Design the finger piece for a lens's aperture ring. The ring is 0.8 mm steel with a radial tab that the photographer pushes round by feel.

Distances run from the optical axis, and forward from the tab's front face.

- Tab: 3.2 mm wide from 51.5 mm out to its end at 58.7 mm, where its corners are rounded to 0.5 mm, with a 1.7 mm hole at 56.2 mm.
- One M1.6 screw, 5 mm long under its head, comes through the tab from behind. The piece must not turn about it.
- The case and its scale reach out to 51.6 mm; stay clear of them.
- Stay behind a neighbouring lever knob, which lies 6.5 mm further forward than the tab.
- Nothing of this piece may stand behind the tab, where the lens board lies close.
- Finger push: about 5 N sideways, with bare or gloved hands, outdoors.
- Quantity: 400 a year, with no money for a mould.

One screw cannot stop the piece from turning, so the tab itself must. A 3.4 mm wide recess, 0.6 mm deep, fits over the 3.2 mm tab. Its side lips take the finger's push, and the screw only holds the piece down. The lips are shallower than the 0.8 mm tab, so nothing stands behind it.

The body runs from 52.3 to 60.2 mm, which leaves 0.7 mm to the scale and covers the tab's end. It stands 5.4 mm forward, 1.1 mm short of the neighbouring knob. It is 5.8 mm wide at the screw and narrows toward both ends, with 0.6 mm rounded corners.

Black acetal is milled from solid, since a mould is ruled out. It is light and pleasant to touch in the cold. The tapped M1.6 hole goes right through, so there is no blind hole to clear.

CAD program (CadQuery, mm):

```python
"""Grip."""

import cadquery as cq

TAB_W = 3.2
TAB_R = 58.7
GRIP_SCREW_R = 56.2
GRIP_FROM = 52.3
GRIP_TO = 60.2
GRIP_W = 5.8
GRIP_H = 6
GRIP_LIP = 0.6

side = [(GRIP_FROM, GRIP_W / 2 - 0.4), (GRIP_SCREW_R, GRIP_W / 2), (GRIP_TO, GRIP_W / 2 - 0.2)]
points = [(x, -y) for x, y in side] + side[::-1]
outline = cq.Sketch().polygon(points + points[:1]).vertices().fillet(0.6)

tab = (
    cq.Workplane("XY", origin=(TAB_R - 4.9, 0, -GRIP_LIP))
    .box(10, TAB_W + 0.2, GRIP_LIP, centered=(True, True, False))
    .edges("|Z")
    .fillet(0.6)
)

grip = (
    cq.Workplane("XY", origin=(0, 0, -GRIP_LIP))
    .placeSketch(outline)
    .extrude(GRIP_H)
    .cut(tab)
    .faces(">Z")
    .workplane(origin=(GRIP_SCREW_R, 0, 0))
    .hole(1.6)
)

result = grip
```
